The electrics at the front of a crane's hoist need a cover, 200 a year. Datum: the middle of the cast frame's front rim, x away from the column, y up.

The rim is an octagon, 275 wide and 359 high, its corners cut along x + y = 237. It has M5 threads at (130, 0), (92, ±134), (0, ±172), (-130, -62) and (-130, 56). A safety relay stands out 104 mm at (-33, -57), 23 wide and 45 high, with shoulders 96 high that stand out 90. Everything else stays under 80 mm, and lower toward the edges.

A fan blows 35 m³/h out through the cover, past a 150 W resistor at (0, 120). There's mains voltage inside, so no finger may get in and the material mustn't feed a fire. The cover comes off for every adjustment, with a straight screwdriver. Dusty hall, up to 40 °C.

At 200 a year I vacuum-form it over one tool and rout flange and slots afterwards. ABS of grade V0 puts itself out. The walls lean inward so that the shell leaves the tool. The corners and upper edges of tier and box are rounded. The walls' feet at the flange, the channels' edges and the box's foot are still drawn sharp, where the sheet would thin or crack: they need a radius of 3 mm on the tool before it is made.

Only the relay needs the full depth. The cover therefore rises in a sloping tier to about 92 mm, and a narrower box, shifted toward the column, goes on to 120. Inside there are 115 mm under the sunk panel, 11 more than the relay needs.

The seven screws sit on a 3 mm flange, and a channel of 9 mm radius runs down the wall to each, so a straight screwdriver reaches them. From 68 mm up the box would jut as much as 2.3 mm over the floors of the four channels at (0, ±172), (-130, -62) and (-130, 56), and lock the shell on the tool. These four therefore run on up through the box's wall, with the same radius and slope. The flange stands about 1 mm over the rim all round.

The air leaves by 26 slots of 5 × 36 mm in the panel. They open 45 cm², so 35 m³/h passes at about 2 m/s, and 5 mm keeps fingers out. The top row partly overlaps the resistor.

The part in FreeCAD (millimetres):

```python
"""Front cover."""

import math
import FreeCAD as App
import Part
from FreeCAD import Vector

CLEAR = {3: 3.4, 4: 4.5, 5: 5.5, 6: 6.6, 8: 9, 10: 11, 12: 13.5}  # ISO 273 medium
HOIST_W = 280
HOIST_H = 364
HOIST_DIAGONAL, HOIST_CORNER = 240, 22  # the octagon's corner faces lie at x + y = HOIST_DIAGONAL
COVER_T, COVER_FILLET, SCREW_INSET = 3, 10, 10
CORNER_SCREW = [(HOIST_DIAGONAL + s * (HOIST_W - HOIST_H) / 2) / 2 - SCREW_INSET * math.sqrt(0.5) for s in (1, -1)]
COVER_SCREWS = ([(HOIST_W / 2 - SCREW_INSET, 0)] + [(x, s * y) for x, y in (CORNER_SCREW, (0, HOIST_H / 2 - SCREW_INSET)) for s in (1, -1)]
                + [(SCREW_INSET - HOIST_W / 2, y) for y in (-62, 56)])  # the two toward the column
FRONT_COVER = [(-6, 248, 332, 230, 0), (60, 238, 324, 224, 0), (82, 176, 316, 192, -26)]
VENT_BOX = [(74, 180, 308, 192, -22), (110, 152, 304, 178, -34)]  # it stands out of the front cover
FRONT_DEPTH = VENT_BOX[-1][0] + COVER_FILLET
FLUTE_R, FLUTE_DRAFT = 9, 1  # a channel leads to each cover screw
PANEL_SIZE, PANEL_SUNK, PANEL_SLOPE = (116, 264, 162), 1.5, 30  # the vents lie in a sunk panel
VENT_W, VENT_L, VENT_PITCH, VENT_ROW = 5, 36, 15.5, 49
VENTS = [(VENT_BOX[-1][-1] + (k - 2.5) * VENT_PITCH, (row - 2) * VENT_ROW)
         for row in range(5) for k in range(6) if row not in (2, 3) or k not in (2, 3)]


def rounded(points, r):
    """A closed convex outline, its corners rounded to radius r."""
    if r <= 0:
        return Part.makePolygon(points + points[:1])
    arcs = []
    for before, p, after in zip(points[-1:] + points[:-1], points, points[1:] + points[:1]):
        u, v = (before - p).normalize(), (after - p).normalize()
        half = u.getAngle(v) / 2
        inward = (u + v).normalize()
        t = r / math.tan(half)
        arcs.append(Part.Arc(p + u * t, p + inward * (r / math.sin(half) - r), p + v * t))
    edges = []
    for arc, following in zip(arcs, arcs[1:] + arcs[:1]):
        edges += [arc.toShape(), Part.LineSegment(arc.EndPoint, following.StartPoint).toShape()]
    return Part.Wire(edges)


def octagon(w, h, diagonal, corner, inset=0.0, z=0.0, shift=0.0):
    """The hoist's outline: w x h, its corners cut where x + y = diagonal."""
    x, y, d = w / 2 - inset, h / 2 - inset, diagonal - inset * math.sqrt(2)
    right = [(d - y, -y), (x, x - d), (x, d - x), (d - y, y)]
    points = [Vector(a + shift, b, z) for a, b in right + [(-a, -b) for a, b in right]]
    return rounded(points, corner - inset)


def hoist_outline(inset, z):
    return octagon(HOIST_W, HOIST_H, HOIST_DIAGONAL, HOIST_CORNER, inset, z)


def cover_tier(rows, inset):
    core = Part.makeLoft([octagon(*size, 0, COVER_FILLET, z, shift) for z, *size, shift in rows], True, True)
    return core.makeOffsetShape(COVER_FILLET - inset, 1e-4, inter=True, join=0)


def flute(x, y, inset):
    r = FLUTE_R + inset
    spread = FRONT_DEPTH * math.tan(math.radians(FLUTE_DRAFT))
    if [abs(x), abs(y)] == CORNER_SCREW:  # these channels are deep; their flanks open for the sheet
        cx, cy = x + math.copysign(FLUTE_R, x), y + math.copysign(FLUTE_R, y)
        wires = []
        for z, grow in ((0, 0), (FRONT_DEPTH, spread)):
            a = 2 * FLUTE_R + inset + grow
            square = [Vector(cx + i * a, cy + j * a, z) for i, j in ((-1, -1), (1, -1), (1, 1), (-1, 1))]
            wires.append(rounded(square, r + grow))
        return Part.makeLoft(wires, True, True)
    # the cone's seam is turned outward, clear of the cover
    cone = Part.makeCone(r, r + spread, FRONT_DEPTH)
    cone.rotate(Vector(0, 0, 0), Vector(0, 0, 1), math.degrees(math.atan2(y, x)))
    cone.translate(Vector(x, y, 0))
    return cone


def cover_body(inset):
    """The outside of a cover, or with inset its room, which is the forming tool."""
    above = Part.makeBox(2 * HOIST_W, 2 * HOIST_H, 2 * FRONT_DEPTH, Vector(-HOIST_W, -HOIST_H, 0))
    body = cover_tier(FRONT_COVER, inset).common(above)
    body = body.fuse(cover_tier(VENT_BOX, inset))  # before the channels, which run on up through its wall
    for x, y in COVER_SCREWS:
        body = body.cut(flute(x, y, inset))
    mouth_inset = -inset * math.tan(math.radians(PANEL_SLOPE / 2))
    floor_inset = mouth_inset + PANEL_SUNK / math.tan(math.radians(PANEL_SLOPE))
    top, shift = FRONT_DEPTH - inset, VENT_BOX[-1][-1]
    panel = Part.makeLoft([octagon(*PANEL_SIZE, 12, floor_inset, top - PANEL_SUNK, shift),
                           octagon(*PANEL_SIZE, 12, mouth_inset, top, shift)], True, True)
    return body.cut(panel)


def cover():
    shell = Part.Face(hoist_outline(1, 0)).extrude(Vector(0, 0, COVER_T))
    shell = shell.fuse(cover_body(0)).cut(cover_body(COVER_T)).removeSplitter()
    return shell.cut([Part.makeCylinder(CLEAR[5] / 2, COVER_T, Vector(x, y, 0)) for x, y in COVER_SCREWS])


def vent_slot():
    r, a = VENT_W / 2, (VENT_L - VENT_W) / 2
    wire = Part.Wire([
        Part.Arc(Vector(r, a, 0), Vector(0, a + r, 0), Vector(-r, a, 0)).toShape(),
        Part.LineSegment(Vector(-r, a, 0), Vector(-r, -a, 0)).toShape(),
        Part.Arc(Vector(-r, -a, 0), Vector(0, -a - r, 0), Vector(r, -a, 0)).toShape(),
        Part.LineSegment(Vector(r, -a, 0), Vector(r, a, 0)).toShape(),
    ])
    return Part.Face(wire).extrude(Vector(0, 0, -COVER_T))


slot = vent_slot()
result = cover().cut([slot.translated(Vector(x, y, FRONT_DEPTH - PANEL_SUNK)) for x, y in VENTS])
Part.show(result)
```
